Needed: 4,000 a year of a bracket that hangs a gearmotor under the 3 mm base plate of a small indoor robot. Measured from the motor's axis and the gearbox's front face, the plate's underside is 26.5 mm up, with four 3.2 mm holes at 8 and 32 mm behind the face and 15 mm to either side; screws come from above, and nuts could not be reached with the gearbox in place. The 37 mm gearbox has six M3 holes on a 31 mm circle, two of them level with the axis, taking screws 3 mm deep at most, and a boss of 12 mm diameter centred 7 mm above the axis. A wheel 19.5 mm in front of the face carries 7.4 N and can be pushed sideways with 6 N at the floor, 26.5 mm below the axis. The tyre starts 6.5 mm in front of the face, and 5 mm must stay free above the floor.

One bend joins an upright on the gearbox face to a flange under the plate. I use 2 mm DC01 steel, laser-cut, bent, tapped and painted black. Steel holds the threads that replace the nuts: four M3 holes in the flange, each with four pitches of thread.

The upright is 40 mm wide and rounded to a 20 mm radius about the motor's axis, so 6.5 mm stays free above the floor. With M3 x 5 screws, its 2 mm leaves exactly 3 mm in the gearbox.

The boss opening is a slot 12.3 mm wide whose round ends are centred 7 mm above and below the motor's axis, so the gearbox fits either way up. The bracket is symmetric and serves left and right.

At the flange's first row of screws, wheel load and side push add up to at most 7.4 x 27.5 + 6 x 52 = 516 N mm. On the 34 x 2 mm left beside the two holes that is 23 MPa, which leaves ample room for knocks.

The model, in CadQuery:

```python
"""Motor bracket."""

import cadquery as cq

FACE_X, SHAFT_OFFSET = 71.5, 7
FACE_PCD = 31
FACE_SCREWS = 6
BOSS_D = 12
BRACKET_PITCH = (24, 30)
BRACKET_HOLES_X = 51.5
CUT_HOLE = 3.4
BRACKET_W, BRACKET_T, BRACKET_R, BRACKET_RISE, BRACKET_FLANGE = 40, 2, 2, 26.5, 40.5
BRACKET_BEND = BRACKET_RISE - BRACKET_T - BRACKET_R

# bent strip, seen from the side
strip = (
    cq.Workplane("YZ")
    .moveTo(0, 0)
    .lineTo(0, BRACKET_T)
    .lineTo(BRACKET_BEND, BRACKET_T)
    .tangentArcPoint((BRACKET_RISE, -BRACKET_R), relative=False)
    .lineTo(BRACKET_RISE, -BRACKET_FLANGE)
    .lineTo(BRACKET_RISE - BRACKET_T, -BRACKET_FLANGE)
    .lineTo(BRACKET_RISE - BRACKET_T, -BRACKET_R)
    .tangentArcPoint((BRACKET_BEND, 0), relative=False)
    .close()
    .extrude(BRACKET_W / 2, both=True)
    .edges("|Y and <Z")
    .fillet(3)
)

# round end of the upright
round_end = (
    cq.Workplane("XY")
    .moveTo(-BRACKET_W / 2, 0)
    .threePointArc((0, -BRACKET_W / 2), (BRACKET_W / 2, 0))
    .close()
    .extrude(BRACKET_T)
)

face_cuts = (
    cq.Workplane("XY")
    .slot2D(2 * SHAFT_OFFSET + BOSS_D + 0.3, BOSS_D + 0.3, 90)  # takes the boss either way up
    .polarArray(FACE_PCD / 2, 0, 360, FACE_SCREWS)
    .circle(CUT_HOLE / 2)
    .extrude(BRACKET_T)
)

flange_holes = (
    cq.Workplane("XZ", origin=(0, BRACKET_RISE, BRACKET_HOLES_X - FACE_X))
    .rarray(BRACKET_PITCH[1], BRACKET_PITCH[0], 2, 2)
    .circle(1.5)  # tapped M3
    .extrude(BRACKET_T)
)

result = strip.union(round_end).cut(face_cuts).cut(flange_holes)
```
